A toy car's tail holds a battery pack that a child removes for every charge, with the circuit board in front of it. Design the holder for both. Datum: x from the centre plane, y rearward from the drive axle, z up from the floor, in mm.

- Pack: 58.2 wide, 14.8 deep, 51 high, 78 g, put in from the rear. Its coupled plug, 6.4 x 4.2 x 25, must lie within reach of fingers; the board's half of the lead comes through from the front.
- Door: closes at y 74.6 with two M3 screws at (±37, z 44).
- Board: 66 x 46, rear face on y 50.4, 2.2 screws at x ±29, z 30 and 64.
- Housing: the holder slides down into grooves between floor z 12.1 and deck z 73.4, which run from y 66.6 to 69.0 at their mouths and narrow to y 66.8 to 68.8 at floor and deck; tail opening 82 wide.
- A sprung arm's two rails, at x ±6.7, must stop at z 21.7, y 53, with 17 N in all.
- 100,000 a year, indoor use.

One ABS moulding does all of this if every feature runs along y: pack room and plug nest face the rear, board bosses and arm stops the front. The mould then needs no slides.

The tub is 66 mm wide inside with walls of about 1.5 mm. The pack sits to one side, and a rib parts it from a nest for the plug just under the door. Four short ribs hold the plug there. A 5 x 7.2 mm opening in the front wall passes the 4.2 x 6.4 socket on the board's lead.

A 1.7 mm flange round the tub slides in the housing's grooves, so the holder needs no screws of its own. Its upper edge is eased to clear the radius under the deck. The flange is 60.65 mm high in a room of 61.3 mm, which leaves 0.65 mm under the deck. Mouldings of this size vary by about 0.2 mm each, the holder and the housing's two halves by up to 0.6 mm together, so a flange with only 0.05 mm of play could keep the housing from closing. Two other edges of the housing are too close for the same reason: the tail opening's upper edge, at z 68.0, is 0.3 mm above the tub where it joins the flange, and the ribs under the deck, at z 70.6, are 0.6 mm above the board. The housing's designer is asked to raise both by 0.5 mm, to z 68.5 and 71.1, so that the flange always meets the deck first. Without that, the tub could still keep the housing from closing.

Threads cut in ABS would wear out with a door opened for every charge, so M3 inserts go into 8 mm high blocks beside the tub, through the flange and into 7.2 mm posts in front of it. The board is screwed once, straight into 4.6 mm bosses. Two 1.4 mm ribs stop the arm, 8.5 N on each. Once the housing's two edges are raised, this push lifts the holder by 0.65 mm, until its flange meets the deck. The two ribs therefore reach 0.65 mm lower than the arm's stop, or the arm would stop above z 21.7. In the housing as it is, the tub meets the tail opening's edge after 0.3 mm, and the arm stops too low, at z 21.4.

CAD program (CadQuery, mm):

```python
"""Battery bay."""

import math
import cadquery as cq

WALL = 1.6
DRAFT, FINE = 1, 0.6  # degrees on walls, and on ribs, bosses and holes
COVE, ROOT = WALL / 2, WALL / 4  # radii inside the shells: where walls meet, and at the roots of ribs
SMALL = dict(pilot=1.8, boss=4.6)


def pair(*points):
    return [(s * p[0], *p[1:]) for p in points for s in (1, -1)]


FLOOR = 10.5
DECK = 75
TAIL_PIVOT = (24, 14.1)
TAIL_SWING = 10
TAIL_RAIL = (5.2, 8.2)
TAIL_FOOT = (49, 54)
TAIL_TOP = 16.6
BAY_X, BAY_Z, BAY_Y, BAY_FLANGE = 33, (13.9, 66), (58, 74.6), (66.9, 68.6)
BAY_NOTCH, DOOR_SCREWS, INSERT_D, INSERT_L = 41, pair((37, 44)), 4, 4
BAY_PLAY = 0.65  # under the deck, as holder and housing vary by up to 0.6; the tail arm's push lifts the holder by it
DOOR_WAIST = (2.2, 6)
RETAINER = (2.4, 6, 0.3)  # each door screw's thread is turned once through a spring washer, which then rides on its waist and keeps it in the door
INLINE = (6.4, 4.2, 18)
INLINE_GRIP = 7
PACK_PLUG_AT = (30, 71.2, 28)
PACK, PACK_X = (58.2, 14.8, 51), -3.3  # four AA cells of the largest size, with their tabs and sleeve
BOARD_Y = 50.4
BOARD_Z = 47
BOARD_HOLES = pair((29, 17), (29, -17))


def outline(sides, y, inset=0, radius=0):
    """A rectangle (x0, x1, z0, z1) at y, moved inward by inset."""
    x0, x1, z0, z1 = sides[0] + inset, sides[1] - inset, sides[2] + inset, sides[3] - inset
    wire = cq.Wire.makePolygon([cq.Vector(x, y, z) for x, z in ((x0, z0), (x1, z0), (x1, z1), (x0, z1))], close=True)
    return wire.fillet2D(radius - inset, wire.Vertices()) if radius else wire


def taper(a, b, draft):
    return abs(b - a) * math.tan(math.radians(draft))


def block(sides, a, b, draft=DRAFT, inset=0, radius=0):
    """An outline drawn out from y = a to b. It narrows by the draft on the way."""
    ends = [outline(sides, a, inset, radius), outline(sides, b, inset + taper(a, b, draft), radius)]
    return cq.Workplane(obj=cq.Solid.makeLoft(ends, True))


def rod(at, d, a, b, draft=FINE):
    """A round peg or hole, d across at a, that narrows by the draft toward b."""
    cone = cq.Solid.makeCone(d / 2, d / 2 - taper(a, b, draft), abs(b - a), cq.Vector(at[0], a, at[1]), cq.Vector(0, b - a, 0))
    return cq.Workplane(obj=cone)


def boss(at, d, tip, root):
    return rod(at, d, tip, root, -FINE)


def rib(sides, tip, root):
    return block(sides, tip, root, -FINE)


INSERT_Y = BAY_Y[1] + WALL - DOOR_WAIST[1]

mouth, (plug_x, plug_y, plug_z), (wide, thick, long) = (-BAY_X, BAY_X, *BAY_Z), PACK_PLUG_AT, INLINE
swing = math.radians(TAIL_SWING)
stop = TAIL_PIVOT[1] + (TAIL_FOOT[1] - 0.1 - TAIL_PIVOT[0] - (TAIL_FOOT[1] - TAIL_FOOT[0]) * 0) * math.sin(swing) + (TAIL_TOP - TAIL_PIVOT[1]) * math.cos(swing)

tub = (
    block(mouth, *BAY_FLANGE, 0, -12)
    .union(block(mouth, BAY_FLANGE[0], BAY_Y[0] - WALL, inset=-1.45, radius=1.5))
    .union(block(mouth, BAY_FLANGE[1], BAY_Y[1], inset=-1.55, radius=1.5))
    .edges(cq.selectors.BoxSelector((-BAY_X - 2, BAY_FLANGE[0] - 0.1, BAY_Z[0] - 2), (BAY_X + 2, BAY_FLANGE[1] + 0.1, BAY_Z[1] + 2)))
    .fillet(COVE)
)

# the flange's lower corners and its upper edge stand clear of the radii at the housing's floor and deck
top = DECK - WALL - BAY_PLAY
room = (
    cq.Workplane("XZ", origin=(0, BAY_Y[1] + 1, (FLOOR + WALL + top) / 2))
    .rect(2 * (BAY_NOTCH + 2), top - FLOOR - WALL)
    .extrude(BAY_Y[1] - BAY_Y[0] + 6)
    .edges("|Y").edges("<Z").fillet(6)
    .edges("|Y").edges(">Z").fillet(2)
)
edge = (
    cq.Workplane("YZ")
    .polyline([(BAY_FLANGE[1] - COVE - 1, top + 1), (BAY_FLANGE[1] + 1, top + 1), (BAY_FLANGE[1] + 1, top - COVE - 1)])
    .close()
    .extrude(100, both=True)
)
bay = tub.intersect(room).cut(edge)

pad = block((BAY_X + 0.5, BAY_NOTCH - 0.25, DOOR_SCREWS[0][1] - 4, DOOR_SCREWS[0][1] + 4), BAY_FLANGE[1], BAY_Y[1], radius=1)
bay = bay.union(pad).union(pad.mirror("YZ"))
for at in DOOR_SCREWS:
    bay = bay.union(rod(at, 7.2, BAY_FLANGE[0], INSERT_Y - INSERT_L - 2))
for x, z in BOARD_HOLES:
    bay = bay.union(boss((x, BOARD_Z + z), SMALL["boss"], BOARD_Y, BAY_Y[0] - 1))

# the tail arm's upper stops
rail = sum(TAIL_RAIL) / 2
upper_stop = block((rail - 0.7, rail + 0.7, stop - BAY_PLAY - 0.04, stop + 6), BAY_Y[0] - 1, BOARD_Y + 1.4, FINE)
bay = bay.union(upper_stop).union(upper_stop.mirror("YZ"))

bay = bay.cut(block(mouth, BAY_Y[1], BAY_Y[0], radius=1.5).faces("<Y").edges().fillet(COVE))

side = PACK_X + PACK[0] / 2 + 0.15  # beside the pack, the coupled leads lie loose in a nest just under the door, with their slack below it
bay = (
    bay.union(rib((side + 0.15, side + 1.35, plug_z - 3, plug_z + long + INLINE_GRIP + 3), BAY_Y[1] - 2, BAY_Y[0]))
    .edges(cq.selectors.BoxSelector((side - 0.2, BAY_Y[0] - 0.1, plug_z - 4), (side + 1.7, BAY_Y[0] + 0.1, plug_z + long + INLINE_GRIP + 4)))
    .fillet(ROOT)
)
nest = [(plug_z - 0.9, BAY_Y[1] - 2), (plug_z + 4, plug_y - wide / 2), (plug_z + long + 3, plug_y - wide / 2), (plug_z + long + INLINE_GRIP + 0.9, BAY_Y[1] - 2)]
for z, y in nest:
    bay = bay.union(rib((plug_x + 1.1, BAY_X + 0.3, z - 0.6, z + 0.6), y, BAY_Y[0]))

for x, z in BOARD_HOLES:
    bay = bay.cut(rod((x, BOARD_Z + z), SMALL["pilot"], BOARD_Y, BAY_Y[0] - 1.4))
bore = [(RETAINER[1] + 0.2, BAY_Y[1], BAY_Y[1] - RETAINER[2] - 0.1), (INSERT_D + 0.4, BAY_Y[1], INSERT_Y), (INSERT_D, INSERT_Y, INSERT_Y - INSERT_L), (3.4, INSERT_Y - INSERT_L, INSERT_Y - INSERT_L - 0.8)]
for at in DOOR_SCREWS:
    for step in bore:
        bay = bay.cut(rod(at, *step))

# the board's lead comes through here
bay = bay.cut(block((plug_x - thick / 2 - 0.5, plug_x + thick / 2 + 0.3, BAY_Z[0] + 1.6, BAY_Z[0] + wide + 2.4), BAY_Y[0] + COVE, BAY_Y[0] - WALL, radius=0.3))

result = bay
```
